In each pitch joint of a small servo arm, the servo's horn holds one leg of a fork. On the opposite side a ball bearing on a pivot screw holds the other leg. This part carries that screw behind the servo.

- Datum: the joint's axis. Four M3 screws fix the part to a flat plastic plate, at x 13.95 and −34.05, y ±5.
- Pivot: a 4 mm shoulder screw with an M3 thread 3 mm long that has a locking patch, on the axis, put in and taken out from outside.
- The servo's case ends 1.4 mm behind the part; nothing may stick out toward it.
- Load: 10 N across the pivot, 5.7 mm outside the part's outer face, which covers a knock.
- The pivot must not work loose or tilt as the joint swings.
- 900 a year.

There is no room for a nut behind the part, and a thread cut in thin sheet would be too short. So a clinch nut is pressed in from outside. Its head is 1.5 mm high, which with 1.5 mm of sheet just makes room for the screw's 3 mm of thread and leaves the back flush. The thread's locking patch keeps the screw from working loose.

A clinch nut needs metal that flows round it, so the plate is aluminium 5052, laser-cut and anodised. The nut's hole is cut small and reamed to 4.25 mm, with at most 0.08 mm over, since the grip depends on its size. A hole of 4.2 mm would be too tight: the shank of an M3 clinch nut may measure 4.22 mm.

The plate is 55 x 18 mm and reaches all four screws, which keeps the pivot from tilting. The knock bends it with 10 x 5.7 = 57 N mm. Across the nut's hole, (18 − 4.25) x 1.5² / 6 = 5.2 mm³ takes that at 11 MPa.

The model, in CadQuery:

```python
"""Idler plate."""

import cadquery as cq

METAL = 1.5  # aluminium sheet
M3_HOLE = 3.2
CORNER = 2
SERVO_L = 40.3
SERVO_AXIS = 10.1
SERVO_MID = SERVO_AXIS - SERVO_L / 2
EAR_PITCH = (48, 10)
IDLER_PLATE = (55, 18)
CLINCH_HOLE = 4.25  # reamed, +0.08 at most

plate = (
    cq.Workplane("XY", origin=(SERVO_MID, 0, 0))
    .rect(*IDLER_PLATE)
    .extrude(METAL)
    .edges("|Z")
    .fillet(CORNER)
)
ear_holes = (
    cq.Workplane("XY", origin=(SERVO_MID, 0, 0))
    .rarray(*EAR_PITCH, 2, 2)
    .circle(M3_HOLE / 2)
    .extrude(METAL)
)
clinch_hole = cq.Workplane("XY").circle(CLINCH_HOLE / 2).extrude(METAL)  # M3 clinch nut

result = plate.cut(ear_holes).cut(clinch_hole)
```
